The owner turns a knob on a mower's deck, and this screw moves the cutting unit below. Heights are from the underside of the deck.
- Deck: a 12.2 mm bore from 0 to 6, full size from 1.6 up; a 0.5 mm shim on top. An O-ring 9.5 x 1.5 mm must seal in the bore.
- Knob: 10 mm seat with two flats 7 mm apart, from 6.7 to 16.5, held by an M4 screw from above.
- Nut: Tr16x4, 11 mm long. Its top travels from −51 to −11.
- The motor's back rises to −62 at the highest cut.
- Load: 8 N downward. It must turn freely, but keep its setting when shaken.
- Rain above, dry below.
- Yearly need: 30,000.

Loads are tiny, so weight, rust and machining time decide: aluminium 6061, turned from bar in two chuckings. A collar 20 mm across and 2 mm thick stops the screw from rising through the deck. The knob, resting on the shim, stops it from falling. Between them is 0.2 mm of play.

The 12 mm journal has a groove 9.8 mm across for the O-ring. The bore leaves it 1.2 mm, a squeeze of 20%, which seals and also drags enough to keep the setting. The groove starts 2 mm up, where the bore is already full size.

The thread ends at −61, 1 mm short of the motor at the highest cut, and at the lowest still fills two turns of the nut. A relief 11 mm across lets the threading tool run out below the collar. The flats are milled last.

The model, in build123d:

```python
"""Height screw, upright on the z axis. Here z counts from the ground; the underside of the deck is at z = 194."""

import math
from build123d import *

DRAFT = 1
KNOB_FLATS = 7
DIAL_Z = (197.55, 199.75, 200.7, 203.4)
SEAT_D = 10
LEAD_D = 16
LEAD = 4
LEAD_Z = (133, 186, 192, 194, DIAL_Z[2], 210.5)
JOURNAL_D = 12
LEAD_CREST, LEAD_TIP = 0.25, 1.4                # thread Tr16x4 7H/7e: play at the crests, and width of the roots, which leaves 0.14 at the flanks


def tan(degrees):
    return math.tan(math.radians(degrees))


def side(points):
    return [Vector(x, 0, z) for x, z in points]


def outline(points, z, r=0.0, grow=0.0):
    """An anticlockwise polygon at height z with corners of radius r (or their own, as a third number), grown by an even margin."""
    corners, ends = [Vector(p[0], p[1], z) for p in points], []
    for k, p in enumerate(corners):
        a, b = (p - corners[k - 1]).normalized(), (corners[(k + 1) % len(corners)] - p).normalized()
        turn, radius = math.atan2(a.cross(b).Z, a.dot(b)), points[k][2] if len(points[k]) > 2 else r
        out = (a + b).normalized().cross(Vector(0, 0, 1))
        p += out * (grow / math.cos(turn / 2))
        radius = max(radius + math.copysign(1, turn) * grow, 0.3) if radius else 0
        leg, bulge = radius * math.tan(abs(turn) / 2), math.copysign(radius, turn) * (1 / math.cos(turn / 2) - 1)
        ends.append((p - a * leg, p - out * bulge, p + b * leg))
    edges = []
    for (start, middle, end), following in zip(ends, ends[1:] + ends[:1]):
        edges += [Edge.make_three_point_arc(start, middle, end)] if (start - end).length > 1e-6 else []
        edges.append(Edge.make_line(end, following[0]))
    return Wire(edges)


def rect(x0, x1, y0, y1):
    (x0, x1), (y0, y1) = sorted((x0, x1)), sorted((y0, y1))
    return [(x0, y0), (x1, y0), (x1, y1), (x0, y1)]


def pad(points, z0, z1, r=0.0, grow=0.0, draft=DRAFT):
    """That polygon at z0, drawn to z1; it narrows on the way by the draft."""
    if not draft:
        return Solid.extrude(Face(outline(points, z0, r, grow)), (0, 0, z1 - z0))
    return Solid.make_loft([outline(points, z0, r, grow), outline(points, z1, r, grow - abs(z1 - z0) * tan(draft))], ruled=True)


def block(x0, x1, y0, y1, z0, z1, r=0.0, draft=0.0):
    return pad(rect(x0, x1, y0, y1), z0, z1, r, draft=draft)


def pin(start, end, d, draft=0.0):
    """A round pin of diameter d at its start."""
    way = Vector(end) - Vector(start)
    plane = Plane(start, z_dir=way)
    return Solid.make_cone(d / 2, d / 2 - way.length * tan(draft), way.length, plane) if draft else Solid.make_cylinder(d / 2, way.length, plane)


def bore(x, y, z0, z1, d):
    return pin((x, y, z0), (x, y, z1), d)


def turned(profile):
    """A profile (r, z), or (r, z, corner radius), turned about Z."""
    return Solid.revolve(Plane.XZ * Face(outline(profile, 0)), 360, Axis.Z)


def groove(d, z, width, outside=30):
    return turned([(d / 2, z), (outside / 2, z), (outside / 2, z + width), (d / 2, z + width)])


def flats(across_flats, z0, z1):
    return [block(-10, 10, s * across_flats / 2, s * 12, z0, z1) for s in (-1, 1)]


def lead_grooves(root, way, starts):
    """Turns of the trapezoidal groove, which opens outward (way = 1) or inward from its root."""
    deep = LEAD / 2 + 2 * LEAD_CREST
    wide = LEAD_TIP / 2 + deep * tan(15)
    section = Face(Wire.make_polygon(side([(root, -LEAD_TIP / 2), (root + way * deep, -wide), (root + way * deep, wide), (root, LEAD_TIP / 2)])))
    turn = Solid.sweep(section, Edge.make_helix(LEAD, LEAD, root), is_frenet=True)
    return [Pos(0, 0, z) * turn for z in starts]


def lead_profile():
    """(diameter, z) of the height screw: thread, collar, journal and the seat of the knob."""
    tip, _, under, collar, shoulder, top = LEAD_Z
    return [(LEAD_D - 4, tip), (LEAD_D, tip + 2), (LEAD_D, under), (20, under), (20, collar), (JOURNAL_D, collar), (JOURNAL_D, shoulder), (SEAT_D, shoulder), (SEAT_D, top - 0.5), (SEAT_D - 1, top)]


LEAD_RELIEF, LEAD_SEAL = (11, LEAD_Z[1], LEAD_Z[2] - LEAD_Z[1]), (9.8, 196, 2)

with BuildPart() as screw:
    add(turned([(0, LEAD_Z[0]), *((d / 2, z) for d, z in lead_profile()), (0, LEAD_Z[-1])]))
    add([groove(*LEAD_RELIEF), groove(*LEAD_SEAL), *flats(KNOB_FLATS, *LEAD_Z[-2:]), bore(0, 0, LEAD_Z[-1], LEAD_Z[-1] - 8, 4), bore(0, 0, LEAD_Z[-1], LEAD_Z[-1] - 11, 3.3)], mode=Mode.SUBTRACT)
    for turn in lead_grooves((LEAD_D - LEAD) / 2 - LEAD_CREST, 1, range(LEAD_Z[0] - LEAD, LEAD_Z[1] + 1, LEAD)):
        add(turn, mode=Mode.SUBTRACT, clean=False)

result = screw.part
```
